Dusty air at 5,000 Pa below ambient passes from a floor robot's floating brush hood up into its removable dust bin, and the joint between them must stay closed while the hood moves. The hood's throat measures 43.6 x 21.6 mm outside at its top edge, our datum, and stands 4 mm clear of the hood; the bin's flat floor, with a 40 x 18 mm inlet centred over the throat, lies 10 mm above that edge and ends 12.8 mm in front of the throat's middle. Over sills the hood tips up by 6 degrees, which closes the gap to 5.8 mm in front and 3.5 mm behind and carries the throat 3.6 mm forward. Yearly need: 30,000.

The joint has to follow up to 6.5 mm of travel, a tilt and a shift, yet the bin must lift away freely. So it is fixed to the throat only and merely touches the bin.

Pressed silicone is soft enough, and it can be stripped off a core in spite of the fold. The lower collar is 42.8 x 20.8 mm inside, 2 to 4 % under the throat's size, so it grips when stretched on. One outward fold takes up the movement. The top flares slightly, and 2 mm more at the rear, to a lip that stands 0.5 mm higher than the bin's floor, so it still presses with the hood at its lowest.

The wall is 1.2 mm measured level, which leaves 1.0 mm square to the fold's slopes and 0.8 mm square to the lip's rear side. At full tilt the rear closes to 3.5 mm, three to four walls' thickness, while the throat shifts by 3.6 mm. Whether it folds cleanly and stays shut there has to be tried.

The lip may go the whole way with the throat. With an even flare, its rear side would then drop into the inlet: its outer edge would come to 12.5 - 3.6 = 8.9 mm behind the throat's middle, and the inlet's edge lies at 9 mm. So the rear side stands 2 mm further back, and even its inner edge stays at 13.3 - 3.6 = 9.7 mm, on the floor.

In front the floor is too short for that shift: the lip starts 0.3 mm behind the floor's front edge and would end 3.3 mm beyond it. The bin's designer is therefore asked to bring the floor 4 mm further forward, and the designer of the robot's top to do the same with the opening through which the bin lifts out, as it clears the floor by less than 1 mm. The lip then ends 0.7 mm behind the edge. Without that longer floor, the joint can open in front at full tilt.

The model, in build123d:

```python
"""Bellows. One fold of silicone between the hood's floating throat and the bin; it is stretched on, and still presses with the hood at its lowest.
The origin lies 45 mm below the throat's top edge and 7 mm behind its middle; the front is toward -y."""

from build123d import *

ADD = Mode.ADD
CUT = Mode.SUBTRACT
THROAT_Y, THROAT_W, THROAT_D, THROAT_TOP = -7, 40, 18, 45
BIN_INLET = 55
BELLOWS_TOP = BIN_INLET + 0.5
LIP_BACK = 2  # how much further back the lip's rear side stands, to stay off the inlet when the hood tips

rings = [(THROAT_TOP - 3, -0.4, 0), (THROAT_TOP + 1, -0.4, 0), (THROAT_TOP + 4.5, 2.2, 0), (BIN_INLET - 2, -0.4, 0), (BELLOWS_TOP, 0.5, LIP_BACK)]
with BuildPart() as part:
    for wall, mode in ((1.2, ADD), (0, CUT)):
        sections = []
        for z, out, back in rings:
            with BuildSketch(Plane.XY.offset(z), mode=Mode.PRIVATE) as ring:
                with Locations((0, THROAT_Y + back / 2)):
                    RectangleRounded(THROAT_W + 3.6 + 2 * (out + wall), THROAT_D + 3.6 + 2 * (out + wall) + back, 4.8 + out + wall)
            sections.append(ring.sketch.face())
        loft(sections, ruled=True, mode=mode)

result = part.part
```
